The air hose of a hand spray gun couples to this piece at the foot of the grip. The hose side is fixed: male G 1/4 to ISO 228 with a 60 degree inner cone.

On the grip there is a flat spot face 13.5 mm across, cut into a rounded surface that stands higher outside it, by up to 4.9 mm within 8.1 mm of the axis. In its centre is an M10 × 1 hole, tapped 10 mm deep. All lengths count from the spot face. An adjuster sits beside it, so stay within 9 mm of the axis.

The gun draws up to 400 L/min of free air at 3.5 bar, through jets of about 8 mm² in all, and the supply may reach 5 bar. The hose can drag sideways with 50 N, 50 mm out. The joint to the grip is made once, with a spanner, and its thread is set in anaerobic adhesive, which seals and locks it. Allow for 30,000 a year.

A spanner hexagon big enough for G 1/4 doesn't fit the spot face: 14 mm flats measure about 16 mm over the corners. So a round 13 mm collar, 5 mm long, tightens on the face and carries the hexagon clear of the rounded grip.

Outside that come 5 mm of hexagon and a 12 mm G 1/4 nose with its cone, ending 22 mm out. The M10 shank is 8.5 mm long, short of the tapped depth, and relieved under the collar so that the collar seats fully.

A 5.5 mm bore has 24 mm² of area, three times that of the jets. The weakest section is the relief, 8.6 mm outside. The hose's 2,500 N·mm over 52 mm³ gives about 48 MPa, which C360 brass carries easily. The piece is turned from hexagon bar and nickel plated.

The part in FreeCAD (millimetres):

```python
"""Air nipple. Its collar is tightened on the grip's spot face, at z = -5; Z runs outward from the hexagon's inner side"""

import FreeCAD as App
import Part
from FreeCAD import Vector
from math import cos, radians, sin, tan


def point(d, angle=118):
    """The height of a cone of that diameter, such as a drill's point."""
    return d / 2 / tan(radians(angle / 2))


G14 = (13.16, 1.337)
M10 = (10, 1)
NIPPLE_BORE = 5.5
INLET_DEPTH = 8.5
NIPPLE_AF = 14
NIPPLE_HEX = 5
NIPPLE_NOSE = 12
NIPPLE_OUT = 5
NIPPLE_COLLAR_D = 13
CONE_D = 10.5


def turned(*corners):
    """A solid round Z through corners (diameter, z), closed along the axis."""
    outline = [(0, corners[0][1]), *[(d / 2, z) for d, z in corners], (0, corners[-1][1])]
    outline.append(outline[0])
    face = Part.Face(Part.makePolygon([Vector(x, 0, z) for x, z in outline]))
    return face.revolve(Vector(0, 0, 0), Vector(0, 0, 1), 360)


def core(thread):
    """The diameter of a thread's relief and of its first chamfer."""
    return round(thread[0] - 1.4 * thread[1], 1)


def relief(thread):
    return round(max(1.5 * thread[1], 1.5), 1)


def stud(thread, shoulder, end):
    """The corners of a male thread with a relief at its shoulder and a chamfer at its end."""
    d, way = thread[0], 1 if end > shoulder else -1
    start = shoulder + way * relief(thread)
    return [
        (core(thread), shoulder),
        (core(thread), start),
        (d, start),
        (d, end - way * (d - core(thread)) / 2),
        (core(thread), end),
    ]


def hexagon(af, low, high):
    """A length of hexagon bar with its corners turned off at 30 degrees."""
    rise = 0.11 * af * tan(radians(30))
    r = af / 2 / cos(radians(30))
    corners = [Vector(r * cos(radians(a)), r * sin(radians(a)), low) for a in range(0, 360, 60)]
    bar = Part.Face(Part.makePolygon(corners + corners[:1])).extrude(Vector(0, 0, high - low))
    return bar.common(
        turned((0.96 * af, low), (1.18 * af, low + rise), (1.18 * af, high - rise), (0.96 * af, high))
    )


shank = [
    *reversed(stud(M10, -NIPPLE_OUT, -NIPPLE_OUT - INLET_DEPTH)),
    (NIPPLE_COLLAR_D, -NIPPLE_OUT),
    (NIPPLE_COLLAR_D, NIPPLE_HEX),
]

end = NIPPLE_HEX + NIPPLE_NOSE
result = (
    turned(*shank, *stud(G14, NIPPLE_HEX, end))
    .fuse(hexagon(NIPPLE_AF, 0, NIPPLE_HEX))
    .cut(turned((NIPPLE_BORE, -20), (NIPPLE_BORE, end - point(CONE_D - NIPPLE_BORE, 60)), (CONE_D, end)))
    .removeSplitter()
)
Part.show(result)
```
